Two identical shoulder drives of a robot each need a housing between reducer and motor, which also closes the grease room. Datum: drive axis, z from the reducer's output face; mm.

- Reducer: flange 370 across, rear face at z 112, eighteen M12 on a 350 circle that also pass through this piece. Its outer gears reach z 135 and 287 across, the middle one z 138. An O-ring 330 across lies in its rear face.
- Room: a recess 392 across in the cheek, whose floor is at z 85.
- Motor: 43 kg, 290 long, peak torque 120 N m; spigot 114.3, four M12 on a 200 circle at 45°, shaft 58 long. The shaft must end above the gears. An O-ring 122 across lies in the motor's face.
- On one drive a link can swing past at 104° from the X axis, its edge 101 from the axis, between z 158 and 194.
- Grease is pressed in from the motor's side.
- Dusty air. 800 a year.

The loads are light: the motor's weight makes about 422 N x 0.145 m = 61 N m. Tightness and true seats matter more. Grey iron, sand-cast and turned on both sides, gives both, and damps gear noise.

The motor's face stands at z 202, so its shaft ends at 144, 6 mm above the gears. The room inside is 296 mm wide and reaches z 140, which clears the outer gears by 4.5 mm round them and 5 mm above. A skirt of 386 mm centres over the reducer's flange and stops 3 mm short of the cheek, so the screws clamp plate and reducer only. Under their heads the plate is 22 mm thick.

The 232 mm motor boss would foul the passing link, so it has a cast flat 97 to 98 mm from the axis, which leaves about 3 mm beside the link. A second flat lies opposite. Both go down to z 154, level with the turned face round the boss, which leaves 4 mm below the link. If they ended at z 157, where that face lies before it is turned, the ledge at their foot would stay only 1 mm below the link. That is within a sand casting's tolerance, so the two could touch. About 5 mm of iron remains outside the nearest motor thread. An M6 grease port opens beside the motor.

The part in build123d (millimetres):

```python
"""Motor plate."""

import math
from types import SimpleNamespace as Sizes
from build123d import *

def polar(radius, angle):
    return radius * math.cos(math.radians(angle)), radius * math.sin(math.radians(angle))


def circle_of(diameter, count, start=0.0):
    return [polar(diameter / 2, start + 360 * k / count) for k in range(count)]


DRAFT, STOCK, LEAD_IN = 1.5, 3, 1  # castings: draft angle, machining stock, chamfer at each seat
PITCH = {3: 0.5, 4: 0.7, 5: 0.8, 6: 1, 8: 1.25, 10: 1.5, 12: 1.75, 16: 2, 20: 2.5}
TAP_DRILL = {3: 2.5, 4: 3.3, 5: 4.2, 6: 5, 8: 6.8, 10: 8.5, 12: 10.2, 16: 14, 20: 17.5}
CLEARANCE = {3: 3.4, 4: 4.5, 5: 5.5, 6: 6.6, 8: 9, 10: 11, 12: 13.5, 16: 17.5, 20: 22}
SHOULDER = Sizes(name="Shoulder", grams=78000, rated=6600, flange=370, flange_z=(85, 112), circle=350, screws=18, screw=12, body=324, pilot=None, carrier=270, top=118, bore=36,
                 pins=40, pin_circle=296, pin=12, throw=2.25, disc_z=41, disc=22, eccentric=56, ball=15, module=1.75, sun=18, planet=72, gear_z=(121, 135),
                 post=[(84, 0), (116, -15), (116, 15)], post_round=14, output=[(84, 0), (116, -15), (116, 0), (116, 15)], output_screw=16, face_ring=260,
                 drain=(118, -22, 8))
MAIN_MOTOR = Sizes(name="Main", grams=43000, side=174, corner=115, flange=18, length=290, cap=(165, 60), spigot=114.3, circle=200, screw=12, shaft=35, out=58, key=10, socket=40)
MOTOR_PLATE = Sizes(outside=386, skirt=88, bolt_face=134, room=296, room_top=140, crown=320, crown_top=154, boss=232, throat=160, throat_top=184, deck=202, inlet=106, flats=(97, 104))
FLIP = Rot(180, 0, 0)


def at(x=0.0, y=0.0, z=0.0, turn=0.0):
    return Pos(x, y, z) * Rot(0, 0, turn)


def spots(points, z=0.0, frame=Location(), flip=False):
    return [frame * at(x, y, z) * (FLIP if flip else Location()) for x, y in points]


def belt(wheels, inset=0.0):
    """The face inside a belt that runs anticlockwise round circles (x, y, radius)."""
    wheels = [(Vector(x, y), radius - inset) for x, y, radius in wheels]
    if len(wheels) == 1:
        return Face(Wire.make_circle(wheels[0][1], Plane(wheels[0][0])))
    spans = []
    for (a, p), (b, q) in zip(wheels, wheels[1:] + wheels[:1]):
        heading = math.atan2((b - a).Y, (b - a).X) + math.asin((p - q) / (b - a).length)
        out = Vector(math.sin(heading), -math.cos(heading))
        spans.append((a + out * p, b + out * q))
    edges = []
    for (start, end), (following, _) in zip(spans, spans[1:] + spans[:1]):
        edges += [Edge.make_line(start, end), Edge.make_tangent_arc(end, end - start, following)]
    face = Face(Wire(edges))
    return face if face.normal_at().Z > 0 else -face


def slab(wheels, parting, *ends, edge=0.0):
    """A cast body, widest at the parting, that tapers to each of its ends and has rounded edges there."""
    halves = []
    for end in ends:
        half = Solid.extrude_taper(belt(wheels), (0, 0, abs(end - parting)), DRAFT)
        if edge:
            half = half.fillet(edge, half.faces().sort_by(Axis.Z)[-1].edges())
        halves.append((half if end > parting else half.mirror(Plane.XY)).translate((0, 0, parting)))
    return halves[0].fuse(*halves[1:]) if halves[1:] else halves[0]


def turned(*corners, mode=Mode.ADD):
    """Revolves the outline (diameter, z) about Z; a third number chamfers that corner."""
    points = [Vector(c[0] / 2, 0, c[1]) for c in corners]
    outline = []
    for k, (corner, p) in enumerate(zip(corners, points)):
        outline += [p + (q - p).normalized() * corner[2] for q in (points[k - 1], points[(k + 1) % len(points)])] if corner[2:] else [p]
    revolve(Face(Wire.make_polygon(outline)), Axis.Z, mode=mode)


def cut_round(places, *corners):
    """Cuts a stepped hole (diameter, depth) down from each place."""
    outline = [(0, 0, -corners[0][1]), *[(d / 2, 0, -depth) for d, depth in corners if d], (0, 0, -corners[-1][1])]
    with Locations(*places):
        add(Solid.revolve(Face(Wire.make_polygon(outline)), 360, Axis.Z), mode=Mode.SUBTRACT)


def drilled(places, d, depth):
    cut_round(places, (d, 0), (d, depth))


def tapped(places, d, depth):
    """A blind thread, with the tap drill three pitches deeper."""
    cut_round(places, (d, 0), (d, depth), (TAP_DRILL[d], depth), (TAP_DRILL[d], depth + 3 * PITCH[d]))


def port(place, thread, depth):
    """A grease way with a thread of 1 mm pitch at its mouth."""
    cut_round([place], (thread, -1), (thread, 11), (thread - 1, 11), (thread - 1, depth), (0, depth + 0.3 * (thread - 1)))


def case_holes(r):
    return circle_of(r.circle, r.screws, 180 / r.screws)


def motor_holes(m):
    return circle_of(m.circle, 4, 45)


def box_outline(x0, x1, y0, y1, radius):
    return [(x0 + radius, y0 + radius, radius), (x1 - radius, y0 + radius, radius), (x1 - radius, y1 - radius, radius), (x0 + radius, y1 - radius, radius)]


def link_reliefs():
    """Cast flats on the motor's boss, down to the turned face round it; on one of the drives the passing link can lie along one of them."""
    m = MOTOR_PLATE
    (aside, heading), outline = m.flats, box_outline(0, 60, -90, 90, 5)
    add([at(turn=heading + side) * at(aside) * slab(outline, m.deck + 2 * STOCK, m.crown_top) for side in (0, 180)], mode=Mode.SUBTRACT)


m, seat = MOTOR_PLATE, SHOULDER.flange_z[1]
with BuildPart() as plate:
    turned((SHOULDER.flange, m.skirt, LEAD_IN), (m.outside, m.skirt, 1), (m.outside, m.bolt_face, 2), (m.crown, m.bolt_face), (m.crown, m.crown_top, 8),
           (m.boss, m.crown_top), (m.boss, m.deck, 2), (MAIN_MOTOR.spigot, m.deck, LEAD_IN), (MAIN_MOTOR.spigot, m.throat_top), (m.throat, m.throat_top),
           (m.throat, m.room_top, 10), (m.room, m.room_top), (m.room, seat, 1), (SHOULDER.flange, seat))
    link_reliefs()
    drilled(spots(case_holes(SHOULDER), m.bolt_face), CLEARANCE[SHOULDER.screw], m.bolt_face - seat)
    tapped(spots(motor_holes(MAIN_MOTOR), m.deck), MAIN_MOTOR.screw, MAIN_MOTOR.screw + 8)
    port(at(m.inlet, 0, m.deck), 6, m.deck - m.room_top)

result = plate.part
```
